The nose of a 16 kg robotic mower rolls on two free-swivelling wheels. This is their tyre; 120,000 a year.

From the wheel's centre: the plastic rim is 40 mm wide, with a radius of 51 mm in the middle and 50.2 mm at its edges. Its side faces are free down to a radius of 47.2. The axle runs 55 mm above the lawn, which fixes the rolling radius. The wheel's arm passes at one side, 31 mm from the middle plane, and above the wheel at a radius of 61.

Each wheel normally carries about 26 N. It takes 235 N when the nose drops off a step and 480 N from the front against a kerb. The mower turns on the spot many times a day, and the tyre must not tear the turf or come off the rim. Sun, water and grass sap are constant.

The tyre must stay on under a 480 N head-on knock with a kerb, so I mould TPE straight over the PP rim instead of stretching on a loose ring. It also wraps 3 mm round each edge, down to a radius of 47.2, which locks it sideways. The rim's slight crown holds it as well.

The tread is smooth. Lugs would dig in when the wheel swivels on the spot. At 46 mm wide it spreads the load on soft ground and still clears the arm by 8 mm. The surface is crowned by 0.9 mm, and the shoulders are rounded to 6.5 mm so that they don't cut the turf in a turn.

The rubber is 4 mm thick over most of the rim and thins to 2.3 mm round the rim's edges, under the rounded shoulders. That softens a drop off a step, and with no thick lumps the wall still fills and cools well in the mould.

CAD program (CadQuery, mm):

```python
"""Caster tyre."""

import cadquery as cq

CASTER_R = 55
CASTER_W = 46


def caster_rim():
    """The face on which the tyre is moulded."""
    return [(46, -CASTER_W / 2 + 3), (50.2, -CASTER_W / 2 + 3), (51, 0), (50.2, CASTER_W / 2 - 3), (46, CASTER_W / 2 - 3)]


half = CASTER_W / 2

# half section in (radius, z), revolved about z
tyre = (
    cq.Workplane("XZ")
    .polyline([
        (47.2, -half),
        (CASTER_R - 0.9, -half),
        (CASTER_R, 0),
        (CASTER_R - 0.9, half),
        (47.2, half),
        (47.2, half - 3),
        *caster_rim()[3:0:-1],
        (47.2, 3 - half),
    ])
    .close()
    .revolve(360, (0, 0, 0), (0, 1, 0))
)

# rounded shoulders, next in radius to the crown
result = tyre.edges("%CIRCLE").edges(cq.selectors.RadiusNthSelector(-2)).fillet(6.5)
```
